On a radio-controlled mower, the stop button, key switch, start button and a flashing bar must be easy to reach and see, but safe from branches. They sit in a well in the sloping front cover.

x sideways, y rearward, z up:
- Opening in the cover: corners at (±122, -91, 508), (±133, -79, 525) and (±147, 74, 565). The well is welded to it.
- Three 22 mm panel devices. The stop button is 42 mm high and goes in the middle. Their contact blocks need 44 mm beneath.
- Flashing bar: 112 × 22 mm, two M4 threads 96 mm apart, one cable in its middle, seen from the front.
- One 7 mm service cable comes out and is kept coiled in the well.

A gloved hand strikes the stop button. Rain must not stay in. 150 a year.

The opening runs down to z = 508 at the front, so the well can have a level floor there and no front wall. Rain runs out there while the mower stands level or nose down, and the flashing bar shows ahead.

Floor, back and two sides are folded from 1.9 mm aluminium 5052, the back corners are welded, and the rim meets the opening corner to corner for its weld. The sides lean out by 35°, which gives a gloved hand room. The floor ends at y = 60 and is about 57 mm below the rim at the back. The 42 mm stop button then ends about level with the cover's top, within reach but not standing out for branches.

Three 22.3 mm holes, 68 mm apart, take the devices. In front of them are two 4.5 mm holes and an 8 mm one for the bar. A 12.5 mm hole in a rear corner takes the service cable's gland.

Without drains, the well would hold rain when the mower stands nose up: on a 10° slope, 151 mm × tan 10° = 27 mm deep at the back. So the floor has two 8 mm drain holes, at x = 95 and x = -70, both at y = 45, where they drip behind the contact blocks. Behind them, 11 mm × tan 10° = 2 mm stays until the mower levels out. The cable's gland keeps the second hole 39 mm in from its corner, where about 8 mm stays if that side is 10° low as well. The coiled cable would slide out of the open-fronted well, so the back has two 6 mm holes, 20 mm apart and 30 mm above the floor, for a releasable tie up to 5 mm wide.

The part in CadQuery (millimetres):

```python
"""Recess. The control well. Its rim meets the cover's opening corner to corner, for the weld."""

import math
import cadquery as cq

T2 = 1.9
BEND_R = {T2: 2.5}
CLEAR = {3: 3.4, 4: 4.5, 5: 5.5, 6: 6.6, 8: 9, 10: 11, 12: 13.5}
SIDES = (-1, 1)
PORTAL_Z = 488
HOOD_Z = 573
CREASE_Y = 105
BAND_FOOT, BAND_TOP = (-106, PORTAL_Z + 0.2), (-79, 525)
RECESS_Z, RECESS_HALF, RECESS_BACK, RECESS_TOP_Y, RECESS_SPLAY, RECESS_LEAN = 508, 122, 60, 74, 5, 35
SWITCH_HOLE = 22.3
SWITCH_Y = 10
SWITCH_PITCH = 68
LAMP_Y = -58
LAMP_SCREWS = 96
LEAD_AT = (-92, 40)
DRAINS_AT = [(95, 45), (-70, 45)]  # behind the contact blocks, and clear of the lead's gland
STRAP_AT = (10, 32)  # half the holes' distance, and their way up the back


def between(a, b, u):
    """The second coordinate on the line through a and b, where the first is u."""
    return a[1] + (b[1] - a[1]) * (u - a[0]) / (b[0] - a[0])


def recess_point(y, z):
    return RECESS_HALF - (y - RECESS_FRONT) * math.tan(math.radians(RECESS_SPLAY)) + (z - RECESS_Z) * math.tan(math.radians(RECESS_LEAN)), y, z


RECESS_FRONT = between(BAND_FOOT[::-1], BAND_TOP[::-1], RECESS_Z)
RECESS_RIM = [recess_point(RECESS_FRONT, RECESS_Z), recess_point(*BAND_TOP), recess_point(RECESS_TOP_Y, between(BAND_TOP, (CREASE_Y, HOOD_Z), RECESS_TOP_Y))]


def outline(*corners):
    """A flat shape through corners (x, y, z)."""
    return cq.Face.makeFromWires(cq.Wire.makePolygon(corners, close=True))


def both_sides(*half):
    """The corners of one half, and their mirror images across x = 0."""
    return [*half, *[(-c[0], *c[1:]) for c in half[::-1]]]


def folded(t, metal, *panels):
    """Bent sheet from panels of sharp corners (x, y, z) on one of its faces; metal points from the first panel into the sheet.
    A panel is bent from the first earlier one that shares an edge with it. Other shared edges are open seams."""
    r, edges, rings, normals, parents = BEND_R[t], {}, [], [], []
    name = lambda a, b: tuple(round(v, 2) for v in (*a, *b))
    sides = lambda ring: list(zip(ring, ring[1:] + ring[:1]))
    normal = lambda ring: sum((cq.Vector(*a).cross(cq.Vector(*b)) for a, b in sides(ring)), cq.Vector()).normalized()
    for k, ring in enumerate(map(list, panels)):
        if any(name(a, b) in edges for a, b in sides(ring)) or (k == 0 and normal(ring).dot(cq.Vector(*metal)) < 0):
            ring.reverse()
        parents.append(min((edges[name(b, a)] for a, b in sides(ring) if name(b, a) in edges), default=None))
        edges.update({name(a, b): k for a, b in sides(ring)})
        rings.append(ring)
        normals.append(normal(ring))
    spans, pieces = {}, []
    for k, (ring, n) in enumerate(zip(rings, normals)):
        cuts = []  # for each edge: its direction, its set-back, and whether it is bent
        for a, b in sides(ring):
            along, other = (cq.Vector(*b) - cq.Vector(*a)).normalized(), edges.get(name(b, a))
            bent = other is not None and (parents[k] == other or parents[other] == k)
            slope = 0 if other is None else math.tan(n.getAngle(normals[other]) / 2)
            outside = other is not None and normals[other].dot(n.cross(along)) > 0
            cuts.append((along, 0 if other is None else (r + t * outside) * slope if bent else t * outside * slope + 0.2, bent, outside, other))
        trimmed = [cq.Vector(*c) + p[0] * (q[1] / n.cross(q[0]).dot(p[0])) + q[0] * (p[1] / n.cross(p[0]).dot(q[0])) for c, p, q in zip(ring, cuts[-1:] + cuts, cuts)]
        pieces.append(cq.Solid.extrudeLinear(outline(*trimmed), n * t))
        for i, ((a, b), (p, q), (along, _, bent, outside, other)) in enumerate(zip(sides(ring), sides(trimmed), cuts)):
            if not bent:
                continue
            p, q = p + along * (t * cuts[i - 1][2]), q - along * (t * cuts[(i + 1) % len(cuts)][2])  # relief where two bends meet
            spans[name(a, b)] = (p, q)
            if other == parents[k]:
                far, near = spans[name(b, a)]
                p, q = p + along * max((near - p).dot(along), 0), q + along * min((far - q).dot(along), 0)
                start, way = (p + n * (r + t), -along) if outside else (p - n * r, along)
                pieces.append(cq.Solid.revolve(outline(p, q, q + n * t, p + n * t), math.degrees(n.getAngle(normals[other])), start, start + way))
    return cq.Workplane(obj=pieces[0].fuse(*pieces[1:]).clean())


def mirrored(*panels):
    """Panels of the right side, each followed by its twin on the left."""
    return [[(s * c[0], *c[1:]) for c in panel] for panel in panels for s in (1, -1)]


back = recess_point(RECESS_BACK, RECESS_Z)
floor = cq.Plane(origin=(0, 0, RECESS_Z))
back_face = cq.Plane(
    origin=(0, RECESS_BACK, RECESS_Z),
    xDir=(1, 0, 0),
    normal=(0, RECESS_Z - RECESS_RIM[2][2], RECESS_TOP_Y - RECESS_BACK),
)  # its y runs up the well's back

well = folded(T2, (0, 0, 1), both_sides(RECESS_RIM[0], back), both_sides(back, RECESS_RIM[2]), *mirrored([*RECESS_RIM, back]))
well = (
    well.copyWorkplane(cq.Workplane(floor))
    .pushPoints([(k * SWITCH_PITCH, SWITCH_Y) for k in (-1, 0, 1)])
    .circle(SWITCH_HOLE / 2)
    .cutBlind(T2)
    .pushPoints([(s * LAMP_SCREWS / 2, LAMP_Y) for s in SIDES])
    .circle(CLEAR[4] / 2)
    .cutBlind(T2)
    .pushPoints([(0, LAMP_Y), *DRAINS_AT])
    .circle(8 / 2)
    .cutBlind(T2)
    .pushPoints([LEAD_AT])
    .circle(12.5 / 2)
    .cutBlind(T2)
)
well = (
    well.copyWorkplane(cq.Workplane(back_face))
    .pushPoints([(s * STRAP_AT[0], STRAP_AT[1]) for s in SIDES])
    .circle(6 / 2)
    .cutBlind(T2)
)  # for the tie that holds the coiled lead

result = well
```
